In a bench rack, this plate grips four polystyrene tubes, 12.0 to 12.4 mm in diameter, pushed in from above at x ±11.75, y ±12.25 mm from its centre, and presses each one toward the centreline against the back of a 13 mm hole in the plate above. It fills a 3.2 mm gap between that aluminium plate and a 21 mm wide wall, in a space 50 mm long and 40 mm wide, and two 3 mm pins pass through it at (-20, -1.5) and (20, 1.5). A tube weighing 0.074 N must stay in when the rack is tipped, yet come out below 1.7 N; the liquid level must show through a 2.5 mm slot at the front of each hole, the plate sees ethanol and -40 to 80 °C, and 500 are needed a year.

The grip has to lie between 0.074 and 1.7 N over a 0.4 mm spread of tube sizes, which calls for soft springs. Acetal bends well, slides easily and bears ethanol. At 500 a year a mould does not pay, so the plate is milled from sheet in one set-up.

Each tube gets two curved fingers, 0.8 mm thick and 3 mm high, on a neck at the back. At an estimated 0.7 N/mm they press with 0.6 to 0.85 N each, and a tube should pull out at 0.7 to 1.1 N. The highest stress is 0.85 × 7.3/0.32 = 19 MPa.

The fingers are 0.2 mm lower than the plate, so they stay free, and a 0.5 mm chamfer leads the tube in. Their tips stand 3.2 mm apart, wider than the viewing slot. The plate surrounds their sides at 2.2 mm and stops a snagged finger. One pin hole is a 3.7 mm slot for heat growth.

The part in FreeCAD (millimetres):

```python
"""Clip plate."""

import math

import FreeCAD as App
import Part
from FreeCAD import Vector

PITCH_X, PITCH_Y = 23.5, 24.5
HOLE_D = 13  # 12x75 tube hole
RING_D, FINGER_H, CLIP_LEAD_IN = 13.8, 3, 0.5
RING_SHIFT = (RING_D - HOLE_D) / 2
PAD_R, PAD_OFFSET, PAD_BLEND_R = 12, 7.6, 2  # grips a 12x75 tube; the pads' arc is centred this far toward the wall
FINGER_GAP, FINGER_TIP_R = 3.2, 1
FINGER_T, ROOT_ANGLE = 0.8, 15  # a spring of 0.7 N/mm
GUARD_GAP = 2.2  # the plate stands round each finger and stops it if it is snagged
CLIP_L, CLIP_W, CLIP_T = 48, 35, 3.2  # clamped on the wall; the fingers are lower, and stay free
GAP_R = RING_D / 2 + FINGER_T + GUARD_GAP / 2
DOWEL_SLOT_L = 3.7  # takes up the plate's growth with heat
DOWEL_SPAN, DOWEL_STAGGER = 40, 3  # staggered, so that the clip plate fits only with its lead-ins up
DOWEL_SLIP_D = 3.1
UP = Vector(0, 0, 1)


def grid(span_x, span_y=0):
    """Two places on the x axis, or four about the origin, front row first."""
    rows = (-span_y / 2, span_y / 2) if span_y else (0,)
    return [(x, y) for y in rows for x in (-span_x / 2, span_x / 2)]


PLACES = grid(PITCH_X, PITCH_Y)
CLIPS = [App.Placement(Vector(x, y, 0), App.Rotation(UP, 180 if y < 0 else 0))
         for x, y in PLACES]  # +y points away from the wall
DOWELS = [(way * DOWEL_SPAN / 2, way * DOWEL_STAGGER / 2) for way in (-1, 1)]  # the two pins, seen from above


def at_clips(shape):
    """Copies of a shape at the four clips."""
    return [shape.transformed(place.toMatrix()) for place in CLIPS]


def prism(wire):
    """The inside of a flat wire, as thick as the plate."""
    return Part.Face(wire).extrude(Vector(0, 0, CLIP_T))


def clip_opening(grow=0):
    """Inside of one ring with its pads, about the centre of the tube's hole, grown all round."""
    # the blends touch the ring and the pads' arc from inside
    to_ring, to_pad = RING_D / 2 - PAD_BLEND_R, PAD_R - PAD_BLEND_R
    apart = RING_SHIFT + PAD_OFFSET
    rise = (to_pad**2 - to_ring**2 - apart**2) / (2 * apart)
    x = math.sqrt(to_ring**2 - rise**2)
    y = RING_SHIFT + rise
    ring_angle = math.degrees(math.atan2(rise, x))
    pad_angle = math.degrees(math.atan2(rise + apart, x))
    blend_r = PAD_BLEND_R + grow
    return Part.Wire([
        Part.makeCircle(PAD_R + grow, Vector(0, -PAD_OFFSET, 0), UP, pad_angle, 180 - pad_angle),
        Part.makeCircle(blend_r, Vector(-x, y, 0), UP, 180 - pad_angle, 180 - ring_angle),
        Part.makeCircle(RING_D / 2 + grow, Vector(0, RING_SHIFT, 0), UP, 180 - ring_angle, 360 + ring_angle),
        Part.makeCircle(blend_r, Vector(x, y, 0), UP, ring_angle, pad_angle),
    ])


def guard_slot():
    """Arc slot with round ends, round one pair of fingers."""
    centre = Vector(0, RING_SHIFT, 0)
    start, end = ROOT_ANGLE - 90, 270 - ROOT_ANGLE
    first, last = [
        centre + Vector(GAP_R * math.cos(math.radians(a)), GAP_R * math.sin(math.radians(a)), 0)
        for a in (start, end)
    ]
    return Part.Wire([
        Part.makeCircle(GAP_R + GUARD_GAP / 2, centre, UP, start, end),
        Part.makeCircle(GUARD_GAP / 2, last, UP, end, end + 180),
        Part.makeCircle(GAP_R - GUARD_GAP / 2, centre, UP, start, end),
        Part.makeCircle(GUARD_GAP / 2, first, UP, start + 180, start + 360),
    ])


def clip_outline():
    """The plate with its fingers, at full thickness."""
    plate = Part.makeBox(CLIP_L, CLIP_W, CLIP_T, Vector(-CLIP_L / 2, -CLIP_W / 2, 0))
    ring = Part.makeCylinder(GAP_R, CLIP_T, Vector(0, RING_SHIFT, 0))
    plate = plate.fuse(at_clips(ring)).removeSplitter()

    # round one pair of fingers, and between their tips
    gap = Part.makeBox(FINGER_GAP, RING_D / 2, CLIP_T, Vector(-FINGER_GAP / 2, RING_D / 4, 0))
    cuts = prism(guard_slot()).fuse([gap, prism(clip_opening())]).removeSplitter()
    plate = plate.cut(at_clips(cuts)).removeSplitter()

    corners = [
        e for e in plate.Edges
        if isinstance(e.Curve, (Part.Line, Part.LineSegment))
        and e.BoundBox.ZLength > CLIP_T / 2
        and abs(e.CenterOfMass.y) > CLIP_W / 2 - FINGER_TIP_R
    ]
    return plate.makeFillet(FINGER_TIP_R, corners)


def dowel_slot(x, y):
    """Slot along x, about its centre."""
    r = DOWEL_SLIP_D / 2
    d = DOWEL_SLOT_L / 2 - r
    return Part.Wire([
        Part.makeCircle(r, Vector(x + d, y, 0), UP, -90, 90),
        Part.makeLine(Vector(x + d, y + r, 0), Vector(x - d, y + r, 0)),
        Part.makeCircle(r, Vector(x - d, y, 0), UP, 90, 270),
        Part.makeLine(Vector(x - d, y - r, 0), Vector(x + d, y - r, 0)),
    ])


# lowers one pair of fingers and leads the tube in
lead_in = Part.makeLoft([
    clip_opening().translated(Vector(0, 0, FINGER_H - CLIP_LEAD_IN)),
    clip_opening(CLIP_LEAD_IN).translated(Vector(0, 0, FINGER_H)),
], True, True)
mouth = lead_in.fuse(Part.makeCylinder(GAP_R, CLIP_T, Vector(0, RING_SHIFT, FINGER_H)))

clip = clip_outline()
clip = clip.cut([
    Part.makeCylinder(DOWEL_SLIP_D / 2, CLIP_T, Vector(*DOWELS[0], 0)),
    prism(dowel_slot(*DOWELS[1])),
])
clip = clip.cut(at_clips(mouth)).removeSplitter()

result = clip
Part.show(result)
```
